- The upper deck of a quadcopter's body. A battery and payload, 50 N together, sit on it under a strap that goes round the plate.
- All positions are from the aircraft centre, x forward, y left.
- It rests on eight posts, 5 mm thick with M3 threads, at (±32, ±15.25) and (±94, ±15.25).
- Two upright camera plates, 2.5 mm thick, each send one square tab, 7 mm long, into it at (79, ±10.75). It also clamps these plates down.
- At the tail, a lead guide 12.4 mm wide rises into the plate's level from x = -89 rearward, on the centre line.
- Outdoor use, -10 to 40 °C.
- 2,000 a year.

Fifty newtons between posts 64 mm apart sets the section. I take 2 mm phenolic laminate, routed, 42 mm wide with 20 mm windows, so two rails of 11 mm remain. With the whole load at mid-span they see 50 × 64/4 / 14.7 mm³ = 54 MPa, and a stiff battery that bridges the posts lowers that.

The foremost window narrows to 13 mm. At 20 mm it would break into the slots for the camera tabs; now 1.8 mm stays between them. A 7 mm bar crosses the plate just behind it. The tab slots carry 0.15 mm of play and cross cuts at their ends for the tabs' square corners.

A notch 15 mm wide, open to the rear from x = -88, takes the lead guide with 1.3 mm on each side. Small rounded ears carry the front screws.

The part in build123d (millimetres):

```python
"""Top plate."""

import math
from build123d import *

PATTERN = 30.5  # between the left and right posts
POST_Y = PATTERN / 2
MID_POST_X, END_POST_X = 32, 94
TOP_T = 2
CHEEK_T = 2.5
M3_HOLE = 3.2
BODY_W = 39
TOP_W = 42
NOSE_X, EAR_R, TAIL_X, NOTCH_X, NOTCH_W = 89, 4.2, -109, -88, 15
WINDOW_W, WINDOW_R, MID_WINDOW_X, END_WINDOW_X = 20, 3, 26.5, (38.5, 80.5)
CROSS_BAR_X = (58, 65)
NOSE_WINDOW_W = 13
CAMERA_W = 19
TAB_L = 7
TOP_TAB_X = 79
TAB_PLAY = 0.15
RELIEF_D = 2.2
QUARTERS = [(1, -1), (1, 1), (-1, 1), (-1, -1)]


def rounded(corners):
    """A face through corners (x, y) or (x, y, radius)."""
    edges, ends = [], []
    for before, corner, after in zip(corners[-1:] + corners[:-1], corners, corners[1:] + corners[:1]):
        at, radius = Vector(corner[:2]), corner[2] if len(corner) > 2 else 0
        back, on = (Vector(before[:2]) - at).normalized(), (Vector(after[:2]) - at).normalized()
        half = math.radians(back.get_angle(on)) / 2
        ends.append((at + back * (radius / math.tan(half)), at + on * (radius / math.tan(half))))
        if radius:
            edges.append(Edge.make_three_point_arc(ends[-1][0], at + (back + on).normalized() * (radius / math.sin(half) - radius), ends[-1][1]))
    edges += [Edge.make_line(a[1], b[0]) for a, b in zip(ends, ends[1:] + ends[:1]) if (a[1] - b[0]).length > 1e-6]
    face = Face(Wire(edges))
    return face if face.normal_at().Z > 0 else -face


def both_sides(half):
    """The corners of a left half, then those of its mirror image."""
    return half + [(x, -y, *r) for x, y, *r in reversed(half) if y]


def posts(x):
    return [(sx * x, sy * POST_Y) for sx, sy in QUARTERS]


CHEEK_Y = (CAMERA_W + CHEEK_T) / 2
NOSE = [(NOSE_X, POST_Y - EAR_R, 2), (END_POST_X + EAR_R + 0.1, POST_Y - EAR_R, EAR_R), (END_POST_X + EAR_R + 0.1, BODY_W / 2, EAR_R)]


def tail(width):
    return [(-END_POST_X - 1, width / 2, 8), (TAIL_X, 10, 2.5), (TAIL_X + 3, NOTCH_W / 2, 1.5), (NOTCH_X, NOTCH_W / 2, 3)]


def window(x0, x1, width=WINDOW_W):
    return rounded(both_sides([(x1, width / 2, WINDOW_R), (x0, width / 2, WINDOW_R)]))


def tab_slots(places):
    """Slots for the camera plates' tabs, with a cross cut at each end for the tabs' square corners."""
    length, width = TAB_L + TAB_PLAY, CHEEK_T + TAB_PLAY
    with BuildSketch(mode=Mode.PRIVATE) as slots:
        with Locations([(x, side * CHEEK_Y) for x in places for side in (1, -1)]):
            Rectangle(length - RELIEF_D, width)
            with GridLocations(length - RELIEF_D, 0, 2, 1):
                SlotCenterToCenter(width, RELIEF_D, rotation=90)
    return slots.sketch


near, far = END_WINDOW_X
with BuildPart() as plate:
    with BuildSketch():
        add(rounded(both_sides(NOSE + [(NOSE_X, BODY_W / 2, 6), (NOSE_X - 5, TOP_W / 2, 10)] + tail(TOP_W))))
        add([window(2 - far, -near), window(-MID_WINDOW_X, MID_WINDOW_X), window(near, CROSS_BAR_X[0]),
             window(CROSS_BAR_X[1], far, NOSE_WINDOW_W)], mode=Mode.SUBTRACT)
        add(tab_slots([TOP_TAB_X]), mode=Mode.SUBTRACT)
    extrude(amount=TOP_T)
    with Locations(posts(MID_POST_X) + posts(END_POST_X)):
        Hole(M3_HOLE / 2)

result = plate.part
```
